A catapult's cord sheave turns on a 6004 bearing, which sits on a 20 mm axle against a shoulder. This part keeps the bearing's inner ring on that shoulder. It fills the 55 mm of axle between the ring's outer face and the inside of the cheek plate that carries the axle's end.

The ring measures 27 mm over its outside; the seal and outer ring beyond it must turn freely. An M10 bolt draws the cheek against the axle's end with about 25 kN, and if the lengths differ slightly this part may take all of it. It is slid on by hand during assembly, works outdoors, and is needed 100 times a year.

A plain tube does this job. Its length is set at 55 mm; the wall and the fit are left to choose.

A 21 mm bore slides over the 20 mm axle without a press or a precise fit. A 25 mm outside bears on the inner ring and stays at least 0.5 mm inside its edge, even off centre, clear of the seal.

That leaves a 2 mm wall and 144 mm² of section. If the bolt's whole 25 kN went through it, the stress would be 173 MPa, which 6061-T6 carries. Aluminium also needs no coating here. The sleeve is parted off from tube in the lathe, which faces both ends square so that the bearing ring is not tilted.

CAD program (build123d, mm):

```python
"""Axle sleeve."""

import functools
from build123d import *

SUB = Mode.SUBTRACT
RAIL_HALF = 147
SHEAVE_X = 86
AXLE_COLLAR = 25
SLEEVE_BORE = 21


def rod(d, x, y, z, mode=Mode.ADD):
    """A cylinder along the axis that is given two values."""
    spans = [isinstance(v, tuple) for v in (x, y, z)]
    ends = (x, y, z)[spans.index(True)]
    with Locations(tuple(sum(v) / 2 if s else v for v, s in zip((x, y, z), spans))):
        Cylinder(d / 2, abs(ends[1] - ends[0]), rotation=((0, 90, 0), (90, 0, 0), (0, 0, 0))[spans.index(True)], mode=mode)


@functools.cache
def tube(d, wall, length):
    with BuildPart() as piece:
        rod(d, 0, 0, (0, length))
        if wall:
            rod(d - 2 * wall, 0, 0, (0, length), SUB)
    return piece.part


AXLE_SHOULDER = SHEAVE_X - 6
bore = SLEEVE_BORE
outside = AXLE_COLLAR
width = RAIL_HALF - AXLE_SHOULDER - 12

result = tube(outside, (outside - bore) / 2, width)
```
